A motorised drawer in a delivery robot needs a carrier that joins its slides, front panel, plastic bin and drive belt. The bin holds 10 kg, and a guest may press on the open drawer's front with 100 N. Shut, and in mm from the floor point under the robot's middle (y rearward), the slides' moving members are at x ±152, z 370, with fixing holes at y -179, -14 and 151. The front panel's screw bosses end at y -218, at x ±110, z 290 and 385. The bin is 284 wide at its foot and is fixed at (±115, -170) and (±115, 110), with a moulding stub below (0, -26). The belt's carrier bears at z 265 from below, with a 16 × 16 pattern of M3 screws around (20, 124), and must hold its height to meet its sensors. The bracket of the drive's motor begins at y 162. Build 3,000 a year.

Slides on both sides, a panel in front and a bin inside call for an open box. I fold it from one blank of 2 mm 5052-H32 and powder coat it. Staff touch its edges, and powder draws thin over a sharp one, so the blank's outline is first rounded to a radius of about 0.3 mm. The holes for the clinch nuts stay sharp, since the nuts grip by the metal at the hole's edge.

The sides rise to z 395, 25 mm past the slides' centre line, and take three clinch nuts each. A 100 N press at the front puts about 133 N on the two foremost slide screws together, since the next pair is 165 mm behind them.

The front wall, as high as the sides, carries the panel on four screws. The rear needs no wall, only a 22 mm lip. It stiffens the floor beside the belt's carrier, which would otherwise sink under the bin's load. The lip ends at y 160, just before the motor's bracket.

Clinch nuts hold the bin, and a 10 mm hole clears its moulding stub.

CAD program (CadQuery, mm):

```python
"""Drawer tray."""

import cadquery as cq

SIDES = (1, -1)
GATE_WAY = 10  # hole in a sheet under a moulding's gate, for its vestige
BIN_Y = (-205, 153)
BIN_SCREWS, BIN_GATE = [(s * 115, y) for s in SIDES for y in (-170, 110)], (0, sum(BIN_Y) / 2)
SHEET = 2
LOWER_DECK_Z = 227
TOWER_Z = LOWER_DECK_Z + SHEET
PLATE_X = 162
SLIDE_DEEP = 10
SLIDE_Y = -214
SLIDE_Z = 370
SLIDE_MOVING = (35, 200, 365)
TRAY_Y, TRAY_HALF, TRAY_LIP = (-218, 160), PLATE_X - SLIDE_DEEP, 22
FRONT_SCREWS = [(s * 110, z) for s in SIDES for z in (290, 385)]
DRIVE_GAP = 36  # from the top of the deck that carries the belt drive to the tray
CARRIER_X = 336
BELT_SCREWS = (16, 16)
DRAWER_DRIVE = cq.Plane(origin=(20, -212, TOWER_Z), xDir=(0, 1, 0), normal=(0, 0, 1))
CLEAR = {3: 3.4, 3.5: 4, 4: 4.5, 5: 5.5, 6: 6.6, 8: 9}
CLINCH = {3: (4.2, 6.3, 1.5), 4: (5.4, 7.9, 2), 5: (6.4, 8.7, 2), 6: (8.7, 11, 4)}  # self-clinching nuts: shank, body, height


def about(middle, size):
    return middle - size / 2, middle + size / 2


def block(xs, ys, zs):
    """A box between three pairs of coordinates."""
    pairs = (xs, ys, zs)
    return cq.Workplane("XY").box(*(b - a for a, b in pairs)).translate(tuple(sum(pair) / 2 for pair in pairs))


def folded(outside, inside, bends):
    """Sheet that is bent at right angles: what is left between two blocks, both rounded at the bends."""
    outer = block(*outside).edges(bends).fillet(2 * SHEET)
    inner = block(*inside).edges(bends).fillet(SHEET)
    return outer.cut(inner)


floor = TOWER_Z + DRIVE_GAP
inside_floor, top = floor + SHEET, SLIDE_Z + 25

# floor and side walls
sides_y = (TRAY_Y[0] + 7, TRAY_Y[1])
tray = folded(
    (about(0, 2 * TRAY_HALF), sides_y, (floor, top)),
    (about(0, 2 * (TRAY_HALF - SHEET)), sides_y, (inside_floor, top)),
    "|Y and <Z",
)
tray = tray.cut(block(about(0, 2 * TRAY_HALF - 14), (TRAY_Y[1] - 7, TRAY_Y[1]), (floor, top)))

# front wall
front_x = about(0, 2 * TRAY_HALF - 14)
tray = tray.union(
    folded(
        (front_x, (TRAY_Y[0], 0), (floor, top)),
        (front_x, (TRAY_Y[0] + SHEET, 0), (inside_floor, top)),
        "|X and <Y and <Z",
    )
)

# back lip
lip_x = about(0, 2 * TRAY_HALF - 20)
tray = tray.union(
    folded(
        (lip_x, (0, TRAY_Y[1]), (floor, floor + TRAY_LIP)),
        (lip_x, (0, TRAY_Y[1] - SHEET), (inside_floor, floor + TRAY_LIP)),
        "|X and >Y and <Z",
    )
)  # keeps the carrier at its height under load

# upper corners of the walls
tray = tray.edges(">Z").filter(lambda e: e.Length() < 2 * SHEET).fillet(8)

slide_holes = (
    cq.Workplane("YZ", origin=(-PLATE_X, 0, 0))
    .pushPoints([(SLIDE_Y + y, SLIDE_Z) for y in SLIDE_MOVING])
    .circle(CLINCH[4][0] / 2)
    .extrude(2 * PLATE_X)
)
front_holes = (
    cq.Workplane("XZ", origin=(0, TRAY_Y[0], 0))
    .pushPoints(FRONT_SCREWS)
    .circle(CLEAR[3.5] / 2)
    .extrude(-SHEET)
)
bin_holes = (
    cq.Workplane("XY", origin=(0, 0, floor))
    .pushPoints(BIN_SCREWS)
    .circle(CLINCH[4][0] / 2)
    .extrude(SHEET)
)
gate_hole = cq.Workplane("XY", origin=(*BIN_GATE, floor)).circle(GATE_WAY / 2).extrude(SHEET)
clamp_holes = (
    cq.Workplane(DRAWER_DRIVE)
    .workplane(offset=DRIVE_GAP)
    .center(CARRIER_X, 0)
    .rarray(*BELT_SCREWS, 2, 2)
    .circle(CLEAR[3] / 2)
    .extrude(SHEET)
)

result = tray.cut(slide_holes).cut(front_holes).cut(bin_holes).cut(gate_hole).cut(clamp_holes)
```
